The cap crowns a robot's shoulder and hides two M4 screw heads, 46 mm either side of the centre. It goes on and comes off by hand, without screws, some dozens of times in its life.

It sits on a cover whose flat floor, the datum, is 2.5 mm thick. There is a Ø70 hole in the centre and a Ø3 hole 44 mm from it, which fixes the cap's direction. A soft ring 3 mm high lies between the two outer edges. Its lip, 0.8 mm thick, stands 2 mm up inside the cap's rim; the cap bends it inward, and that keeps water out.

There the skin of the shoulder is about 164 × 142 mm; above it the skin closes in a dome whose top is 37 mm over the datum. The cap must continue it. Splashes and knocks are usual. 500 a year.

Snap and dome belong in one moulding. ABS bends enough for the snap and matches painted neighbours; the dome is about 2.6 mm thick near the rim and 3 mm at the top.

A thin neck goes through the Ø70 hole. Its bead stands 0.32 mm past the hole's edge and catches under the floor. A closed ring would be far too stiff for a hand, so twelve slots, 2 mm wide, part the neck into fingers. These are 0.95 mm thick in the hole, but about 1.5 mm from 1 mm above the floor up to their roots. The slots end 5 mm above the floor, which gives each finger about 8 mm to bend: 1.5 × 1.5 × 0.32 / 8² = 1.1% strain, about half of what makes ABS yield, so safe for some dozens of uses. The bead's back is sloped, so prising at the rim releases it. Push and pull forces are to be tested. The thick roots make the fingers about three times as stiff as 0.95 mm throughout would; if the pull is too much for a hand, the neck must stay 0.95 mm thick up to the slots' ends.

A Ø2.4 peg in the small hole sets the direction. The rim ends in a square land 0.8 mm high, because a feather edge would mould badly and chip. Each side has a flat, 139 mm apart, one of them for the gate.

CAD program (build123d, mm):

```python
"""Shoulder cap. The datum, the top of the cover's floor, is at z = 53; z = 0 is the rim of the casting under the cover."""

import functools
import math
from types import SimpleNamespace as Sizes
from build123d import *

WIDE_BRIDGE = Sizes(name="wide", span=160, legs=136, high=33, width=18, sheet=3, screw=4, posts=92, neck=70)
MIDDLE_BRIDGE = Sizes(name="middle", span=146, legs=124, high=30, width=18, sheet=3, screw=4, posts=76, neck=56)
SMALL_BRIDGE = Sizes(name="small", span=100, legs=83, high=24, width=13, sheet=2, screw=3, posts=54, neck=40)
SHOULDER = Sizes(name="Shoulder", rx=105, ry=105, x=150, y=150, full=2.7, wall=7, slant=45, lift=3, shift=0,
                 floor=53, band=3, cap=69.5, rib=(124, 112), bridge=WIDE_BRIDGE, screw=25)
ROOT = Sizes(name="Upper arm", rx=88, ry=105, x=200, y=150, full=2.55, wall=7, slant=40, lift=4, shift=-10,
             floor=42, band=3, cap=58, rib=(96, 103), bridge=WIDE_BRIDGE, screw=16)
ELBOW = Sizes(name="Elbow", rx=ROOT.rx, ry=95, x=165, y=150, full=2.5, wall=ROOT.wall, slant=43, lift=4, shift=-4,
              floor=40, band=3, cap=52, rib=(94, 88), bridge=MIDDLE_BRIDGE, screw=16)
FORE = Sizes(name="Forearm", rx=70, ry=ELBOW.ry, x=175, y=104, full=2.9, wall=6, slant=38, lift=6, shift=-12,
             floor=39, band=3, cap=61, rib=(88, 90), bridge=MIDDLE_BRIDGE, screw=16)
WRIST = Sizes(name="Wrist", rx=63.5, ry=63.5, x=87, y=87, full=2.72, wall=5, slant=45, lift=2, shift=0,
              floor=32.5, band=2.5, cap=41, rib=(74, 68), bridge=SMALL_BRIDGE, screw=12)
BENDS = {b.name: b for b in (SHOULDER, ROOT, ELBOW, FORE, WRIST)}
ROUND, CHEEKS = math.sqrt(0.5), 0.27  # fullness of a circle's quarter; what the cheeks add, so that a cap is a rounded square
COVER_WALL = 2.5
BARB = 0.35
NECK_WALL = 0.95
NECK_SLOT = Sizes(count=12, wide=2, high=5, draft=1)  # in a cap's neck, up to high over the cover's floor
CAP_LAND = 0.8  # a cap's rim ends square, not in a feather edge
POINT = math.tan(math.radians(20)) / 2  # a 140 degree drill's point, per diameter


def polar(r, angle):
    return r * math.cos(math.radians(angle)), r * math.sin(math.radians(angle))


def frame(origin, x, z):
    return Location(Plane(origin, x_dir=x, z_dir=z))


def chamfered(profile):
    """(r, z) corners; one with a third number is chamfered by it."""
    points = []
    for k, corner in enumerate(profile):
        if len(corner) == 2:
            points.append(corner)
            continue
        for other in (profile[k - 1], profile[(k + 1) % len(profile)]):
            share = corner[2] / math.dist(corner[:2], other[:2])
            points.append((corner[0] + (other[0] - corner[0]) * share, corner[1] + (other[1] - corner[1]) * share))
    return points


def half_section(profile, at=Location()):
    with BuildSketch(Plane.XZ) as sketch:
        with BuildLine():
            Polyline(*chamfered(profile), close=True)
        make_face()
    return at * sketch.sketch


def rounded_outline(corners):
    """(x, y, radius) corners."""
    with BuildSketch() as sketch:
        with BuildLine():
            Polyline(*[c[:2] for c in corners], close=True)
        make_face()
        for x, y, radius in corners:
            if radius:
                fillet(sketch.vertices().sort_by_distance((x, y, 0))[0], radius)
    return sketch.sketch


def pilot_drill(h):
    """The drill that goes first: its size, and how far past the finished depth it is still full."""
    return {"tap": (round(h.d - h.pitch, 1), 2 * h.pitch), "ream": (round(h.d - 0.2, 1), 1)}.get(h.kind, (h.d, 0))


def hole_tools(patterns):
    tools = []
    for h in patterns:
        drill, more = pilot_drill(h)
        depth = abs(h.z1 - h.z0)
        steps = [(0, 0), (h.d / 2, 0), (h.d / 2, depth)]
        if h.through or h.kind == "sink":
            steps += [(0, depth)]
        else:
            steps += [(drill / 2, depth), (drill / 2, depth + more)] * bool(more) + [(0, depth + more + POINT * drill)]
        tool = Solid.revolve(half_section([(r, h.z0 + h.way * z) for r, z in steps]).face(), 360, Axis.Z)
        tools += [h.at * Pos(x, y) * tool for x, y in h.spots]
    return tools


def turned(profile, patterns=()):
    with BuildPart() as piece:
        revolve(half_section(profile), Axis.Z)
        if patterns:
            add(hole_tools(patterns), mode=Mode.SUBTRACT)
    return piece.part


def oval(inner, outer, across, back=ROUND, front=ROUND):
    """Four conic quarters through two opposite points, reaching across to each side."""
    middle = (inner + outer) / 2
    quarters = [((inner, inner + across, middle + across), front), ((middle + across, outer + across, outer), back),
                ((outer, outer - across, middle - across), back), ((middle - across, inner - across, inner), front)]
    return Face(Wire([Edge.make_bezier(*points, weights=[1, full, 1]) for points, full in quarters]))


def bend_section(b, t, wall=0):
    """The section at t, from 0 on the X leg to 1 on the Y leg, wall inside the skin."""
    rx, ry, grown = b.rx - wall, b.ry - wall, min(t / 0.625, 1)
    outer = Vector((b.x + ry) * (1 - t) ** b.full - ry, (b.y + rx) * t ** b.full - rx)
    inner = Vector((b.x - ry) * (1 - t) ** 2 + ry, (b.y - rx) * t ** 2 + rx)
    half = rx + (ry - rx) * grown ** 2 * (3 - 2 * grown)
    cheek = CHEEKS * (math.sin(2 * math.pi * t) * math.sin(math.pi * t)) ** 2
    return oval(inner, outer, Vector(0, 0, half), ROUND + cheek)


@functools.cache
def bend_body(name, wall):
    with BuildPart() as body:
        loft([bend_section(BENDS[name], k / 16, wall) for k in range(17)])
    return body.part


def cover_frame(b):
    along, out = Vector(*polar(1, -b.slant)), Vector(*polar(1, 270 - b.slant))
    return frame(out * b.lift + along * b.shift, along, out)


def dome(b, wall, z0, z1):
    """The slice of a bend's skin between two heights over its rim."""
    with BuildPart() as piece:
        add(cover_frame(b).inverse() * bend_body(b.name, wall))
        with BuildSketch(Plane.XY.offset(z0)):
            Rectangle(4 * b.ry, 3 * b.ry)
        extrude(amount=z1 - z0, mode=Mode.INTERSECT)
    return piece.part


def peg_x(b):
    return b.bridge.neck / 2 + 9


def cap_rim(b):
    return b.floor + b.band


def cap_neck(b):
    """A thin neck whose bead snaps under the cover's floor and is prised out over its back ramp, and a peg that clocks it."""
    r, under, top = b.bridge.neck / 2 - 0.03, b.floor - COVER_WALL, b.ry
    lean = (top - under) / 70
    with BuildPart() as neck:
        revolve(half_section([(r - NECK_WALL, under - 3.6), (r - 0.2, under - 3.6), (r + BARB, under - 0.8), (r + BARB, under - BARB), (r, under),
                              (r, b.floor + 0.5), (r + BARB + 0.05, b.floor + 1), (r + BARB + 0.05 + lean, top), (r - NECK_WALL - lean, top)]), Axis.Z)
        add(Pos(peg_x(b), 0) * turned([(0, under - 1), (1.2, under - 1, 0.3), (1.2 + lean, top), (0, top)]))
        add(dome(b, COVER_WALL / 2, under - 4, top), mode=Mode.INTERSECT)
    return neck.part


def neck_slots(b):
    """They part the neck into spring fingers, so that a hand presses the cap on and prises it off."""
    half, top, long = NECK_SLOT.wide / 2, b.floor + NECK_SLOT.high, 3 * NECK_SLOT.high
    right = [(half + long * math.tan(math.radians(NECK_SLOT.draft)), top - long, 0), (half, top, half / 2)]
    outline = rounded_outline(right + [(-y, z, r) for y, z, r in right[::-1]])
    with BuildPart() as slots:
        for k in range(NECK_SLOT.count):
            extrude(Plane.YZ.rotated((0, 0, 360 * k / NECK_SLOT.count)).offset(b.bridge.neck / 2) * outline, 2 * NECK_WALL, both=True)
    return slots.part


def cap_outside(b):
    with BuildPart() as body:
        add(dome(b, 0, cap_rim(b) + CAP_LAND, b.ry))
        extrude(body.faces().sort_by(Axis.Z)[0], CAP_LAND)
        Box(4 * b.ry, 2 * b.cap, 3 * b.ry, mode=Mode.INTERSECT)  # a flat on each side, one of them for the gate
    return body.part


b = SHOULDER

with BuildPart() as piece:
    add(cap_outside(b))
    add(dome(b, COVER_WALL, b.floor, b.ry), mode=Mode.SUBTRACT)
    add(cap_neck(b))
    add(neck_slots(b), mode=Mode.SUBTRACT)

result = piece.part
```
